A removable printed cover keeps water out of a spraying drone's rear body, and needs a seal against the aluminium plate below. The cover's ledge is stopped 2 mm above the plate by six 7 mm posts. From the aircraft's centre, y aft, they stand at (±66, 227.5), (±154, 243) and (±60, 398), each with an M3 screw. The plate's edge runs through (±164, 170), (±164, 270), (±155, 322) and (±37, 435). The seal must pass outside a battery opening that reaches x = ±125 and y = 220, and leave out a plug area that reaches x = ±50 and y = 256. The ledge may deflect by 0.2 mm between screws. Expect hose water, dust and chemicals, and a cover that is opened for service. We build 60 aircraft a year.

A ledge that can lift by 0.2 mm needs a seal with far more travel than that. Foam 3 mm thick, pressed to 2, still has 0.8 mm of squeeze where the ledge lifts most, and the posts prevent over-tightening.

The seal is one closed loop, so there are no joints to leak. It follows the plate's edge, then steps in round the battery opening with 4 mm to spare, or 1 mm at the discs round the two posts there, and round the plug area, which stays outside the dry space.

The strip is 6 mm wide. Its centreline is about 1.2 m long, so at 45 kPa it pushes back with roughly 330 N, or 55 N for each M3 screw. A wider strip would load the ledge more.

At each post it widens to a 13 mm disc with a 7.4 mm hole, which seals round the screw and locates the soft loop during fitting. Laser cutting from sheet needs no die at 60 a year.

The model, in build123d:

```python
"""Rear gasket."""

from build123d import *

BODY_W = 164
SEAL_START = 170
BODY_CORNER = (155, 322)
BODY_NOSE = (37, 435)
BODY_FRONT = [(BODY_W, 270), BODY_CORNER, BODY_NOSE]
BODY_WALL = 2
RIM_W = 6
BAY = (118.5, 121.5, 213.5)
BAY_FLARE = 4
PLUG_BAY = (50, 256)
BAY_NOTCH = (BAY[0] + BODY_WALL + BAY_FLARE + 0.5, BAY[2] + BODY_WALL + BAY_FLARE + 0.5)
SEAL_T, POST_D, STOP_D = 3, 13, 7  # the posts stop the foam at two thirds of its thickness
POST_WEBS = {"front": [(122, 181, 270), (145, 318, 20), (60, 398, 45)], "rear": [(66, 227.5, 270), (154, 243, 0), (60, 398, 45)]}
COVER_POSTS = {end: [(s * x, y) for x, y, _ in half for s in (-1, 1)] for end, half in POST_WEBS.items()}
Z = Vector(0, 0, 1)
CUT = Mode.SUBTRACT


def both_sides(half):
    return half + [(-x, y) for x, y in reversed(half)]


def outline(corners, grow=0, r=0):
    with BuildSketch() as plan:
        Polygon(*corners, align=None)
        if grow:
            offset(amount=grow, kind=Kind.INTERSECTION)
        if r:
            fillet(plan.vertices(), r)
    return plan.sketch


def slab(sketch, z0, z1, mode=Mode.ADD):
    extrude(Pos(0, 0, z0) * sketch, z1 - z0, dir=Z, mode=mode)


SEALS = {"front": both_sides([(BODY_W, SEAL_START), *BODY_FRONT]),
         "rear": both_sides([PLUG_BAY, (PLUG_BAY[0], BAY_NOTCH[1] + 4), (BAY_NOTCH[0] + 4, BAY_NOTCH[1] + 4), (BAY_NOTCH[0] + 4, SEAL_START),
                             (BODY_W, SEAL_START), *BODY_FRONT])}


def gasket_plan(end, grow, hole):
    with BuildSketch() as plan:
        add(outline(SEALS[end], grow, 4))
        add(outline(SEALS[end], -RIM_W, 3), mode=CUT)
        with Locations(*COVER_POSTS[end]):
            Circle(POST_D / 2)
            Circle(hole / 2, mode=CUT)
    return plan.sketch


end = "rear"

with BuildPart() as piece:
    slab(gasket_plan(end, 0, STOP_D + 0.4), 0, SEAL_T)

result = piece.part
```
